Please design the gear that turns a worm's rotation into the pull of a rack, in the cartridge loader of a tape drive.

Heights are from the gear's lower seat. It turns on a fixed steel pin, Ø4, with 8.2 mm between the seat and the pin's Ø6 head. The rack has module 0.8 and 20° flanks, its reference line passes 5.04 mm from the axis, and its teeth lie between 0.4 and 3.6 mm. The worm has one start, module 0.5 and a pitch diameter of 6 mm. Its axis crosses 9 mm from the gear's axis, at a height of 6 mm.

In normal use the rack needs 15 to 20 N. The worm locks itself, so when someone pushes on the stopped loader the gear holds 100 N at the rack. Teeth are greased; air reaches 50 °C. 50,000 a year.

One die casting in zinc alloy Zamak 5 joins a pinion below and a worm wheel above, each 4 mm high. The tool parts between them, and both sets of teeth are straight, so it opens without turning.

At 9 mm between centres the wheel has 24 teeth. The pinion has 12, shifted outward by 0.3 module: with fewer than 17 teeth an unshifted pinion would be undercut, and 12 teeth need 0.298. The teeth are thinned by 0.12 mm on the pinion and 0.08 mm on the wheel for backlash. The bore is 4.15 mm, and 0.2 mm of end play remains.

The held push is the weak point. With 100 N on one pinion tooth, 1.05 mm above a root 1.22 mm thick, the stress is 6 x 100 x 1.05 / (3.2 x 1.22²) = 132 MPa. The wheel's teeth take 80 N and see at least 6 x 80 x 0.63 / (4 x 0.79²) = 121 MPa. Moist PA6-GF30 bears roughly 100 MPa, so in it the pinion would be about a third over and the wheel at least a fifth. At 20 N the pinion sees 26 MPa.

That is why the gear is zinc. Zamak 5 yields at about 200 MPa, which gives the pinion a margin of 200 / 132 = 1.5 on paper. The wheel has 200 / 121 = 1.65 at most: it would yield if the worm's load spread over less than 4 x 121 / 200 = 2.4 mm of its width. So the gear must still be tested at 100 N. The pin is greased too, since zinc turns on steel there.

CAD program (CadQuery, mm):

```python
"""Load gear, die-cast in zinc alloy Zamak 5."""

from math import acos, cos, degrees, pi, radians, sin, tan
import cadquery as cq


def polar(centre, radius, angle):
    return centre[0] + radius * cos(radians(angle)), centre[1] + radius * sin(radians(angle))


WORM_M = 0.5
WHEEL_TEETH = 24
RACK_M, PINION_TEETH, PINION_SHIFT = 0.8, 12, 0.3
GEAR_FACE = 4
AXLE_D = 4


def gear_outline(module, teeth, shift, backlash):
    """Involute teeth of 20 degrees, the first on +x."""
    pitch = module * teeth / 2
    base, tip, root = pitch * cos(radians(20)), pitch + module * (1 + shift), pitch - module * (1.25 - shift)
    involute = lambda r: tan(acos(base / r)) - acos(base / r)
    half = lambda r: degrees((module * (pi / 2 + 2 * shift * tan(radians(20))) - backlash) / 2 / pitch + involute(pitch) - involute(max(r, base)))
    at = lambda r, side, k: polar((0, 0), r, k * 360 / teeth + side * half(r))
    outline = cq.Workplane("XY").moveTo(*at(root, -1, 0))
    for k in range(teeth):
        outline = (
            outline.lineTo(*at(base, -1, k))
            .threePointArc(at(pitch, -1, k), at(tip, -1, k))
            .lineTo(*at(tip, 1, k))
            .threePointArc(at(pitch, 1, k), at(base, 1, k))
            .lineTo(*at(root, 1, k))
            .lineTo(*at(root, -1, k + 1))
        )
    return outline.close()


pinion = gear_outline(RACK_M, PINION_TEETH, PINION_SHIFT, 0.12).extrude(GEAR_FACE)
wheel = gear_outline(WORM_M, WHEEL_TEETH, 0, 0.08).extrude(GEAR_FACE).translate((0, 0, GEAR_FACE))

result = (
    pinion.union(wheel)
    .faces(">Z")
    .workplane(origin=(0, 0, 0))
    .hole(AXLE_D + 0.15)
)
```
